The face of our little desk vacuum is a glossy black plate let into its white shell. Design that plate; we need 100,000 a year. Datum: shell axis z, seam z=0, face −y, mm.

The shell's skin starts at radius 40, leans in 1° at the seam, follows an R126 arc until it leans 9°, then R17. The plate must lie flush with it. Its recess is 1.2 deep, 47 wide, from z=5.5 to 24.6, with R9.5 corners above and R7 below. Four 1.8 holes run along y through the recess floor at x=±19, z=10 and 18.5. The shell's inside is 2.2 under the skin, with 2 free behind it. Behind the recess's lower edge a notch 5 wide, up to z=7.1, is open to y=−36.5.

Two light pins, 2.0 dia, come through along y at x=±10.3, z=13.6. Fingers will touch and knock it.

Flush and black, without visible fixings, points to a thin moulded shell held from behind. Polycarbonate takes knocks at 1.2 mm thickness, comes glossy from the mould, and its pegs can be formed with heat.

The outline is 0.2 mm smaller than the recess all round, so it drops in and leaves an even dark line. A 0.3 mm radius softens the edge.

Four 1.6 mm pegs pass through the shell's holes. They are moulded plain, so they draw straight along y, and are then heat-staked into heads 3 mm across and 0.7 mm high inside the shell. That needs no screws and fits the free 2 mm. The program draws the plate as it leaves the mould, with plain pegs. A head takes up to 6 mm³ and a peg has 2 mm² of section, so the pegs stand 3 mm out of the shell's inside; 0.4 mm would give only 0.8 mm³, too little to form one. Until they are staked they reach past the free 2 mm, so that is done while the shell is still empty.

The gate would scar the face or its edge, so I put it on a tab 4 mm wide and 0.9 mm thick behind the lower edge, where the notch hides it. The eye holes are 2.1 mm, close enough round the pins to keep the dots sharp.

The part in CadQuery (millimetres):

```python
"""Visor."""

from math import cos, radians, sin
import cadquery as cq

BODY_R = 40
DRAFT = 1
DOME_ARCS = ((126, 9), (17, 63), (26, 86.5))  # flank, shoulder, crown: radius, and the slope at which each ends
DOME_WALL = 2.2
VISOR_W, VISOR_Z0, VISOR_Z1 = 47, 5.5, 24.6  # its recess in the dome
VISOR_R_TOP, VISOR_R_BOTTOM, VISOR_GAP, VISOR_EDGE_R = 9.5, 7, 0.2, 0.3
VISOR_T = 1.2
TAB_W = 4
TAB_H = 0.9
TAB_Y = -37.2
PEG_X, PEG_ZS, PEG_D, PEG_OUT = 19, (10, 18.5), 1.6, 3  # moulded plain, that far out of the dome's inside; then heat-staked into heads of 3 x 0.7
EYE_PITCH, EYE_Z, EYE_D = 20.6, 13.6, 2
LENS_PLAY = 0.1
FACE_PLANE = cq.Plane.named("XZ", origin=(0, -BODY_R / 2, 0))  # from here forward, to -y


def polar(radius, bearing):
    return cq.Vector(radius * cos(radians(bearing)), radius * sin(radians(bearing)))


PEGS = [(side * PEG_X, z) for side in (1, -1) for z in PEG_ZS]
EYES = [(side * EYE_PITCH / 2, EYE_Z) for side in (1, -1)]


def dome_body(inset=0):
    """The solid under the dome's skin, or under a surface that far inside it."""
    at, slope = cq.Vector(BODY_R, 0), DRAFT
    foot = at - polar(inset, DRAFT)
    skin = cq.Workplane("XZ").moveTo(0, foot.y).lineTo(foot.x, foot.y)
    for radius, end in (*DOME_ARCS, (None, 90)):
        radius = radius or at.x / cos(radians(slope))
        centre = at - polar(radius, slope)
        skin = skin.threePointArc(
            centre + polar(radius - inset, (slope + end) / 2),
            centre + polar(radius - inset, end),
        )
        at, slope = centre + polar(radius, end), end
    return skin.close().revolve(360, (0, 0), (0, 1))


def visor_prism(gap=0):
    """The visor's outline, drawn forward through the dome."""
    return (
        cq.Workplane(FACE_PLANE)
        .center(0, (VISOR_Z0 + VISOR_Z1) / 2)
        .rect(VISOR_W - 2 * gap, VISOR_Z1 - VISOR_Z0 - 2 * gap)
        .extrude(BODY_R)
        .edges("|Y").edges(">Z").fillet(VISOR_R_TOP - gap)
        .edges("|Y").edges("<Z").fillet(VISOR_R_BOTTOM - gap)
    )


def visor_rim(part):
    """The edges in which the visor's flanks meet its face."""
    skin = dome_body().shells().val()
    flanks = part.faces("%PLANE or %CYLINDER")
    return flanks.edges().filter(
        lambda edge: skin.distance(cq.Vertex.makeVertex(*edge.positionAt(0.5).toTuple())) < 0.01
    )


def visor_shell():
    """The visor as moulded, with its tab, and plain pegs long enough to form their heads."""
    pegs = (
        cq.Workplane(FACE_PLANE)
        .pushPoints(PEGS)
        .circle(PEG_D / 2)
        .extrude(BODY_R)
        .intersect(dome_body(VISOR_T / 2))
        .cut(dome_body(DOME_WALL).translate((0, PEG_OUT, 0)))
    )
    tab = cq.Workplane(origin=(0, VISOR_T - BODY_R, VISOR_Z0 + VISOR_GAP)).box(
        TAB_W, BODY_R + TAB_Y - VISOR_T, TAB_H, centered=(True, False, False)
    )
    eyes = (
        cq.Workplane(FACE_PLANE)
        .pushPoints(EYES)
        .circle((EYE_D + LENS_PLAY) / 2)
        .extrude(BODY_R)
    )
    visor = visor_prism(VISOR_GAP).intersect(dome_body()).cut(dome_body(VISOR_T))
    visor = visor_rim(visor).fillet(VISOR_EDGE_R)
    return visor.union(tab).union(pegs).cut(eyes)


result = visor_shell()
```
